A 75 mm abrasive cutting disc, 1 to 1.6 mm thick, is clamped between two flanges. This is the one on the motor's side.

- It slips over a 9.96 mm spigot, which goes on to centre the disc.
- Behind it is the spindle's shoulder, 15.2 mm across; between shoulder and disc there are 5 mm.
- The clamping diameter must be at least a quarter of the disc's.
- The disc is brittle, so pressure belongs near the flange's rim. The opposite flange will copy this clamping face.
- An M6 screw tightened to 5 N m does the clamping, and 0.7 N m must pass by friction.
- Speed up to 25,000 rpm; stone dust and oil.
- 20,000 a year.

A quarter of 75 mm is 18.75 mm, so I make the flange 20 mm across. On the disc's side the middle is hollowed 1.2 mm deep out to 14 mm. Only the ring from 14 to 20 mm presses, 160 mm² in all.

The screw pulls with about 5 / (0.2 × 0.006) = 4.2 kN, which is 26 MPa on that ring. At the shoulder, with a mean radius of 6.3 mm and a friction of 0.15, the same pull carries nearly 4 N m, well over the 0.7 needed. No key is required.

The hole is 10.1 mm, an easy slip fit on the spigot. The full 5 mm of thickness leaves 3.8 mm behind the hollow to carry the load from the shoulder out to the rim.

It is a plain round shape with one recess, so it is sintered from steel to size, hardened and blackened.

The part in FreeCAD (millimetres):

```python
"""Inner flange."""

import FreeCAD as App
import Part
from FreeCAD import Vector

FLANGE_D, FLANGE_T, FLANGE_RELIEF_D, FLANGE_RELIEF = 20, 5, 14, 1.2  # the relief keeps the pressure near the rim; copied in the opposite flange, it also clears the spigot's end when the disc is thin
INNER_FLANGE_HOLE = 10.1

hole = INNER_FLANGE_HOLE

profile = Part.makePolygon([
    Vector(0, FLANGE_RELIEF_D / 2, 0),
    Vector(FLANGE_RELIEF, (FLANGE_RELIEF_D - 1) / 2, 0),
    Vector(FLANGE_RELIEF, hole / 2, 0),
    Vector(FLANGE_T, hole / 2, 0),
    Vector(FLANGE_T, FLANGE_D / 2, 0),
    Vector(0, FLANGE_D / 2, 0),
    Vector(0, FLANGE_RELIEF_D / 2, 0),
])
washer = Part.Face(profile).revolve(Vector(0, 0, 0), Vector(1, 0, 0), 360)

result = washer
Part.show(result)
```
